Coolant drips from a lathe's two sliding doors onto the flat top of the steel beam that carries them, and must not run out at the front. Measured back from the beam's front face, the doors' track stands at 46 mm; it is 2,840 mm long, centred on the machine, and drains inward through slots of its own. A cover flange lies 10 mm above the beam and reaches back to 22 mm. The piece has to close the front and both ends of the space before the track.

It also stops the doors when they shut. Each has a steel pad 35 to 41 mm back, its lower edge 3 mm above the beam, whose end should come to rest 260 mm from the machine's middle. One door is pushed by hand, the other by a 147 N cylinder. 60 a year.

One flat piece can do both jobs. I cut it by laser from 10 mm S235 plate, exactly the height under the flange, and weld it to the beam. It needs no bending and no tooling.

The long bar is 16 mm wide and lies 6 to 22 mm back, right under the flange, so that the joint can be sealed. At each end it turns back and meets the track. That makes a trough 24 mm wide and 10 mm deep, shut on all sides but for the track's drains. The inner corners have a radius of 5 mm.

Two teeth, 30 mm wide, reach back from the bar and end 260 mm from the middle. They stop 4 mm short of the track, so water still passes behind them. Each meets its door's pad over 6 x 7 mm; 147 N on that is 3.5 MPa. Because the stops are cut in the same pass as the bar, the doors' shut position needs no adjusting.

The part in CadQuery (millimetres):

```python
"""Door kerb. Each door shuts with its roller pad on one of the two teeth.

y = 0 lies 2 mm before the beam's front face, z = 0 on the floor; the beam's top is at z = 738.
"""

import cadquery as cq

SIDES = {-1: "left", 1: "right"}
T = 2
HALF_L = 1450
BAND_Z = (620, 750)
BEAM_Z = (628, 738)
TRACK_Y = (48, 56)
TRACK_X = HALF_L - 30
KERB_Y = (8, 24)  # seal-welded to the beam, under the cover's flange; with the track it makes a trough 10 deep
ROLLER_X = (280, 780)
ROLLER_MARGIN = 20


def whole(half):
    """A line and its mirror image, from the left end of the image."""
    return [(-x, y) for x, y in half] + half[::-1]


end, stop, z = TRACK_X - KERB_Y[1] + KERB_Y[0], ROLLER_X[0] - ROLLER_MARGIN, (BEAM_Z[1], BAND_Z[1] - T)
kerb = (
    cq.Workplane("XY", origin=(0, 0, z[0]))
    .polyline(whole([(TRACK_X, KERB_Y[0]), (TRACK_X, TRACK_Y[0]), (end, TRACK_Y[0]), (end, KERB_Y[1])]))
    .close()
    .extrude(z[1] - z[0])
    .edges("|Z")
    .filter(lambda e: abs(e.Center().y - KERB_Y[1]) < 0.01)
    .fillet(5)
)
teeth = (
    cq.Workplane("XY", origin=(0, 0, z[0]))
    .pushPoints([(s * (stop - 30 / 2), (KERB_Y[1] + TRACK_Y[0] - 4) / 2) for s in SIDES])
    .rect(30, TRACK_Y[0] - 4 - KERB_Y[1])
    .extrude(z[1] - z[0])
)

result = kerb.union(teeth)
```
